- Driven half of a slipping magnetic clutch in a small door drive. When the door is blocked, magnets in a gear slide round on this part.
- Datum: the face that the magnets touch, on the shaft's axis.
- Magnets: six, 8 mm across, centres on a radius of 11.4 mm. Each pulls with 12 N.
- Shaft: 7.94 mm, with a 2 mm cross hole 7 mm from the datum face. The spring pin is 14 mm long.
- A pinion starts 11.2 mm from the datum face, on the side away from the magnets.
- A shelf lies 24 mm from the axis.
- It must turn with the shaft at the slip torque of about 0.25 N m, at 100 rpm.
- 3,000 a year, dry indoor air.

The magnets must cling to it, so it has to be steel. It is round with a bore, so I turn it from free-cutting bar and zinc plate it.

The magnets reach out to 11.4 + 4 = 15.4 mm. A disc of 34 mm diameter covers them with 1.6 mm to spare. At a friction of 0.3 the torque is 6 × 12 × 0.3 × 0.0114 = 0.25 N m, as asked. The disc is 3 mm thick, and its face is turned flat in a second set-up so that all six magnets touch.

A hub of 14 mm diameter brings the whole length to 11 mm, just inside the 11.2 mm available. The 2 mm cross hole sits 7 mm from the face, midway along the free part of the hub. The pin is as long as the hub is wide, so neither end sticks out. At 0.25 N m it carries about 31 N at each side of the shaft.

The model, in FreeCAD:

```python
"""Clutch disc."""

import FreeCAD as App
import Part
from FreeCAD import Vector

PIN_D = 2
DISC_PIN = 7

DISC, DISC_HUB = (34, 3), (14, 11)

hub = Part.makeCylinder(DISC_HUB[0] / 2, DISC_HUB[1])
top_edges = [e for e in hub.Edges if abs(e.CenterOfMass.z - DISC_HUB[1]) < 1e-4]
hub = hub.makeChamfer(0.5, top_edges)

disc = Part.makeCylinder(DISC[0] / 2, DISC[1])
body = hub.fuse(disc).removeSplitter()

bore = Part.makeCylinder(4, DISC_HUB[1] + 2, Vector(0, 0, -1))
pin_hole = Part.makeCylinder(PIN_D / 2, 20, Vector(0, 10, DISC_PIN), Vector(0, -1, 0))

result = body.cut(bore).cut(pin_hole).removeSplitter()
Part.show(result)
```
